We need the plate that closes the motor of a robot joint at the rear, holds one rotor bearing and carries the driver board. 1,000 a year.

Datum: the axis, with z = 0 on the board's upper face.
- Board: 75.4 across, four M2 screws at (±15, ±31.5). Its top is free of parts only round those screws.
- Six MOSFETs, 1 high, stand in a row at x = 23 over 35 mm of y. They cool into the plate through a 7 × 36 pad that works at 1.2 thick.
- Cover: 76 bore, 90 outside, ends at z 3.3. Its eight M2 screws pass on radius 42.5, from 22.5° in 45° steps; a 2 mm dowel at radius 42.65, 135°.
- Housing: 80.6 bore, face at z 5.8, three M2 threads on radius 42.2 at 0, 120 and 240°. They must hold with the cover off.
- Bearing: 37 outside, z 3.1 to 7.1, on a wave washer 34.5 × 36.8, 0.5 high when fitted.
- A disc 29.5 across must pass through the middle.
- Motor leads with a plug 11.5 × 5.2 pass at 45°, about radius 39.

Bearing seat and housing spigot must share one axis, so I turn both from 6061 bar, then mill and anodise. Aluminium also spreads the MOSFETs' heat.

The spigot is 80.58, only 0.02 loose in its bore, since it lines up the rotor. The bearing seat is 37.01, a sliding fit, so the washer can push the outer ring. The washer's ledge leaves a 34.5 hole, which the disc passes.

The floor is 2 thick. A ring 42 across stiffens the seat, with a pocket round it to save weight. Four feet, 1.8 high, stand on the board's free corners, take its screws and, with the floor's edge above them, centre the cover. A recess 0.4 deep over the MOSFETs brings the gap to 2.2 − 1.0 = 1.2 for the pad.

The rim, 2.5 thick, lies between cover and housing. Its three own screws are countersunk, so the cover still seats flat. A curved window 9 wide and about 17 long lets the plug through.

The part in CadQuery (millimetres):

```python
"""Rear plate."""

from math import cos, radians, sin
import cadquery as cq

SEAM = 0.3  # chamfer at the outside seams
LEAD = 0.4  # lead-in of seats and spigots
SLIP = 0.04  # play of a spigot, on the diameter
RING_FIT = 0.01  # a bearing's pressed ring is so much tight, its sliding ring so much loose
PILOT_FIT = 0.02  # play of the spigot in the housing, on the diameter; it lines up the rotor
CLEARANCE = {2: 2.4, 2.5: 2.9, 3: 3.4}
BODY_R = 45
COVER_H = 13
PLATE_RIM = 2.5
Z_HOUSING = COVER_H + PLATE_RIM
COVER_BORE = 76
REAR_SCREW_R = 42.5
REAR_SCREW = 2
REAR_SCREWS = [22.5 + 45 * k for k in range(8)]
REAR_DOWEL_D = 2
REAR_DOWEL_ANGLE = 135
PLATE_SCREW_R = 42.2
PLATE_SCREW = 2
PLATE_SINK_D = 4.6
PLATE_SCREWS = [0, 120, 240]
LOWER_BEARING = (30, 37, 4)
WAVE_WASHER = (34.5, 36.8, 0.5)  # as fitted; 1.2 free; it bears on the outer ring alone
Z_LOWER_BEARING = 12.8
HOUSING_BORE = 80.6
REAR_DOWEL_R = (HOUSING_BORE / 2 + BODY_R) / 2  # in the middle of the wall
LEAD_ANGLE = 45
PLUG_WAY_R, PLUG_WAY_W, PLUG_WAY_ARC = 38.8, 9, 12  # through the rear plate
Z_BOARD = 8.1
BOARD_T = 1.6
Z_PLATE = Z_BOARD + BOARD_T
BOARD_SCREW = 2
BOARD_SCREWS = [(x * 15, y * 31.5) for x in (1, -1) for y in (1, -1)]
FOOT_H, FOOT_BORE, FOOT_GAP_X, FOOT_GAP_Y = 1.8, 65, 23, 58  # four feet carry the board and pilot the cover
PLATE_FLOOR, PLATE_SPIGOT, PLATE_POCKET_D, PLATE_HUB_D = 2, 1.5, 73, 42
FET_X = 23
PAD, PAD_CORNER, PAD_SEAT, PAD_ROOM = (7, 36, 1.5), 1.8, 0.4, 0.4  # squeezed to 1.2


def polar(r, angle):
    return r * cos(radians(angle)), r * sin(radians(angle))


def half_section(*corners):
    """The (r, z) outline of a turned piece; a third number is the chamfer at that corner."""
    points = []
    for k, (r, z, *size) in enumerate(corners):
        for other in (corners[k - 1], corners[(k + 1) % len(corners)]) if size else ():
            way = cq.Vector(other[0] - r, other[1] - z, 0).normalized() * size[0]
            points.append((r + way.x, z + way.y))
        if not size:
            points.append((r, z))
    return points


def arc_slot(r, width, arc):
    """A curved slot about +x."""
    inner, outer, end = r - width / 2, r + width / 2, arc / 2
    return (
        cq.Workplane("XY")
        .moveTo(*polar(outer, -end))
        .threePointArc(polar(outer, 0), polar(outer, end))
        .threePointArc(polar(r, end + 0) if width == 0 else cap_middle(r, width, end), polar(inner, end))
        .threePointArc(polar(inner, 0), polar(inner, -end))
        .threePointArc(cap_middle(r, -width, -end), polar(outer, -end))
        .close()
    )


def cap_middle(r, width, angle):
    x, y = polar(r, angle)
    dx, dy = polar(width / 2, angle + 90)
    return x + dx, y + dy


PLATE_UNDER, PLATE_TOP = COVER_H - Z_PLATE, Z_HOUSING - Z_PLATE
PLATE_SEAT, PLATE_SEAT_R = Z_LOWER_BEARING - WAVE_WASHER[2] - Z_PLATE, (LOWER_BEARING[1] + RING_FIT) / 2
PLATE_H, PLATE_SPIGOT_R = PLATE_TOP + PLATE_SPIGOT, (HOUSING_BORE - PILOT_FIT) / 2
PLATE_SECTION = half_section(
    (FOOT_BORE / 2, 0), ((COVER_BORE - SLIP) / 2, 0, LEAD), ((COVER_BORE - SLIP) / 2, PLATE_UNDER), (BODY_R, PLATE_UNDER, SEAM), (BODY_R, PLATE_TOP, SEAM),
    (PLATE_SPIGOT_R, PLATE_TOP), (PLATE_SPIGOT_R, PLATE_H, SEAM), (PLATE_SEAT_R, PLATE_H, LEAD), (PLATE_SEAT_R, PLATE_SEAT), (WAVE_WASHER[0] / 2, PLATE_SEAT),
    (WAVE_WASHER[0] / 2, FOOT_H, 0.2), (FOOT_BORE / 2, FOOT_H))

pocket = (
    cq.Workplane("XY", origin=(0, 0, FOOT_H + PLATE_FLOOR))
    .circle(PLATE_POCKET_D / 2)
    .circle(PLATE_HUB_D / 2)
    .extrude(PLATE_H)
)
foot_gaps = (
    cq.Workplane("XY")
    .rect(FOOT_GAP_X, 2 * BODY_R)
    .extrude(FOOT_H)
    .union(cq.Workplane("XY").rect(2 * BODY_R, FOOT_GAP_Y).extrude(FOOT_H))
)
pad_seat = (
    cq.Workplane("XY")
    .center(FET_X, 0)
    .rect(PAD[0] + 2 * PAD_ROOM, PAD[1] + 2 * PAD_ROOM)
    .extrude(FOOT_H + PAD_SEAT)
    .edges("|Z")
    .fillet(PAD_CORNER + PAD_ROOM)
)
plug_way = (
    arc_slot(PLUG_WAY_R, PLUG_WAY_W, PLUG_WAY_ARC)
    .extrude(PLATE_H)
    .rotate((0, 0, 0), (0, 0, 1), LEAD_ANGLE)
)

plate = (
    cq.Workplane("XZ")
    .polyline(PLATE_SECTION)
    .close()
    .revolve(360, (0, 0, 0), (0, 1, 0))
    .cut(pocket)
    .cut(foot_gaps)
    .cut(pad_seat)
    .cut(plug_way)
)
plate = (
    plate.copyWorkplane(cq.Workplane("XY"))
    .pushPoints([polar(REAR_SCREW_R, a) for a in REAR_SCREWS])
    .circle(CLEARANCE[REAR_SCREW] / 2)
    .cutBlind(PLATE_H)
    .pushPoints([polar(REAR_DOWEL_R, REAR_DOWEL_ANGLE)])
    .circle((REAR_DOWEL_D + SLIP) / 2)
    .cutBlind(PLATE_H)
    .pushPoints(BOARD_SCREWS)
    .circle(BOARD_SCREW / 2)
    .cutBlind(PLATE_H)
)
# the plate screws are entered from below
under = cq.Plane(origin=(0, 0, PLATE_UNDER), xDir=(1, 0, 0), normal=(0, 0, -1))
plate = (
    plate.copyWorkplane(cq.Workplane(under))
    .pushPoints([polar(PLATE_SCREW_R, -a) for a in PLATE_SCREWS])
    .cskHole(CLEARANCE[PLATE_SCREW], PLATE_SINK_D, 90)
)

result = plate
```
